Inside a drone motor, two 6001 bearings (12 x 28 x 8) sit 29 mm apart, face to face, in a fixed column with a 25 mm bore. We need something between their inner rings, so that one M4 screw at the shaft's foot can clamp both rings and the bell above in one stack. Expect about 2 kN from that screw.

Measure from the lower bearing's upper face. The inner rings are 17 mm across; the outer rings stand still and must not be touched. A preload spring fills the bore from 27 mm up, leaving 23 mm free inside. The part drops in from above before the upper bearing. The 12 mm shaft comes last, also from above, when nobody can see or reach inside. The motor turns at up to 4,400 rpm. 1,200 a year.

The stack needs a stiff sleeve with square ends, 29 mm long. Turned from aluminium 6061 it is light and quick to make. With a 12.2 mm bore and 15 mm outside it has 60 mm² of section, so 2 kN presses it with 33 MPa. At 15 mm it also stays on the inner rings, 1 mm inside their edge.

The blind shaft decides the rest. A plain sleeve could lean or slide aside in the 25 mm bore, and the shaft would land on its end. So the sleeve has a thin collar, 24.4 mm across and 1.5 thick, which leaves 0.3 mm all round and never touches when the shaft has centred it. The collar ends at 21.75 mm, three quarters of the way up: high enough to keep the top in the middle, and below the spring. A small chamfer in the upper mouth guides the shaft in.

CAD program (FreeCAD, mm):

```python
"""Bearing spacer. Its collar keeps it in the middle of the base's bore until the shaft is in."""

import FreeCAD as App
import Part
from FreeCAD import Vector

LEAD_IN = 0.4
PILOT_H = 2
COLUMN_TOP = 43
BEARING = (12, 28, 8)  # 6001-2RS
BEARING_Z = (-PILOT_H, COLUMN_TOP - BEARING[2])
SPACER_COLLAR = (24.4, 1.5)


def turned(profile):
    """A body of revolution about z from corners (radius, height)."""
    points = [Vector(r, 0, z) for r, z in profile]
    face = Part.Face(Part.makePolygon(points + points[:1]))
    return face.revolve(Vector(0, 0, 0), Vector(0, 0, 1), 360)


long, inside, outside, (collar, thick) = BEARING_Z[1] - BEARING_Z[0] - BEARING[2], BEARING[0] / 2 + 0.1, 7.5, SPACER_COLLAR
result = turned([(inside, 0), (outside, 0), (outside, long * 3 / 4 - thick), (collar / 2, long * 3 / 4 - thick), (collar / 2, long * 3 / 4), (outside, long * 3 / 4), (outside, long),
                 (inside + LEAD_IN, long), (inside, long - LEAD_IN)])

Part.show(result)
```
